- Closes the upper side of a mobile robot's base, above the slot through which safety scanners look out. Two per robot, 100 a year.
- Datum: middle of the robot's side, heights from the floor.
- Base outline: 780 mm long, outer face 350 mm from the centre line, top at 300 mm.
- It lies on the lid's flange, whose face is 348 mm from the centre line, with M5 threads at x 0, ±293 and ±325, height 279. The welded chassis may put these off by 0.5 mm.
- The slot must stay open below 230 mm; scanner hoods reach up to 223 mm.
- The chassis wall behind has its face 290 mm from the centre line.
- The end covers start 59 mm in from the base's sides.
- Hands touch its edges; no load but knocks.

This is a long, low panel that carries nothing, so 2 mm 5052-H32 is enough if its edges are folded. It is laser cut, bent, brushed and powder coated.

The lower edge turns inward by 58 mm at the top of the slot. That stiffens 780 mm of sheet and shuts the view up into the base, ending 2 mm short of the chassis wall. Both ends turn round the base's corners, also by 58 mm, and leave a 1 mm seam to the end covers.

The flanges stop where the bends begin. Each lower corner stays open by about 4 mm, and the bends don't tear into each other.

The five holes are 6.5 mm for M5, so each screw has 0.75 mm of play to every side, more than the chassis strays. Outer edges are broken by 0.3 mm, because people will grab them. At the two lower corners the model leaves the edges round the bends sharp; they must be broken by 0.3 mm too.

The model, in CadQuery:

```python
"""Side cover, seen from outside: x runs from the middle of the robot's side, y is the height from the floor,
and z points outward from the outer face, which is 350 mm from the robot's centre line."""

import cadquery as cq

THIN = 2  # sheet for the covers and hatch
BEND_R = {THIN: 2}
EDGE_BREAK = 0.3  # on cut edges that a hand meets
BASE_X = 390
BASE_TOP = 300
SLOT_HIGH = 230
SIDE_RETURN = 58
COVER_HOLE = 6.5  # for M5, with room for the welded chassis to stray
COVER_SCREW_Z = 279
COVER_SCREWS = [(x, COVER_SCREW_Z) for x in (-325, -293, 0, 293, 325)]
X, Y, Z = cq.Vector(1, 0, 0), cq.Vector(0, 1, 0), cq.Vector(0, 0, 1)
SIDES = (-1, 1)


def outer_r(t):
    return BEND_R[t] + t


def flange(corner, out, rise, length, leg, t):
    """A square bend with its leg. corner: middle of the sharp outside corner; the sheet runs along out, the leg along rise."""
    r = outer_r(t)
    return (
        cq.Workplane(cq.Plane(origin=corner, xDir=out, normal=out.cross(rise)))
        .moveTo(-r - t, 0)
        .lineTo(-r, 0)
        .tangentArcPoint((0, r), relative=False)
        .lineTo(0, leg)
        .lineTo(-t, leg)
        .lineTo(-t, r)
        .tangentArcPoint((-r, t), relative=False)
        .lineTo(-r - t, t)
        .close()
        .extrude(length / 2, both=True)
    )


def side_cover():
    """A face with a flange along the scanner slot, which turns round both corners of the base."""
    flat_edge = SLOT_HIGH + outer_r(THIN)
    flat_half = BASE_X - outer_r(THIN)
    middle, height = (flat_edge + BASE_TOP) / 2, BASE_TOP - flat_edge
    panel = (
        cq.Workplane("XY")
        .moveTo(0, middle)
        .rect(2 * flat_half, height)
        .pushPoints(COVER_SCREWS)
        .circle(COVER_HOLE / 2)
        .extrude(-THIN)
        .union(flange((0, SLOT_HIGH, 0), -Y, -Z, 2 * flat_half, SIDE_RETURN, THIN))
    )
    for way in SIDES:
        panel = panel.union(flange((way * BASE_X, middle, 0), X * way, -Z, height, SIDE_RETURN, THIN))
    return panel


t = THIN

# the long edges of the top and of the three leg ends, not the short ones across the sheet
sheet = (
    side_cover()
    .faces(">Y or <Z")
    .edges()
    .filter(lambda edge: edge.Length() > t + EDGE_BREAK)
    .chamfer(EDGE_BREAK)
)

# the upright edges at the corner seams, as far as the bends
seam_edges = []
for way in SIDES:
    for inset in (0, t):
        seam_edges.append((way * (BASE_X - outer_r(t)), SLOT_HIGH + inset))
        seam_edges.append((way * (BASE_X - inset), SLOT_HIGH + outer_r(t)))

seam_breaks = (
    cq.Workplane("XY")
    .workplane(offset=-SIDE_RETURN)
    .pushPoints(seam_edges)
    .polygon(4, 2 * EDGE_BREAK)
    .extrude(SIDE_RETURN - outer_r(t))
)

result = sheet.cut(seam_breaks)
```
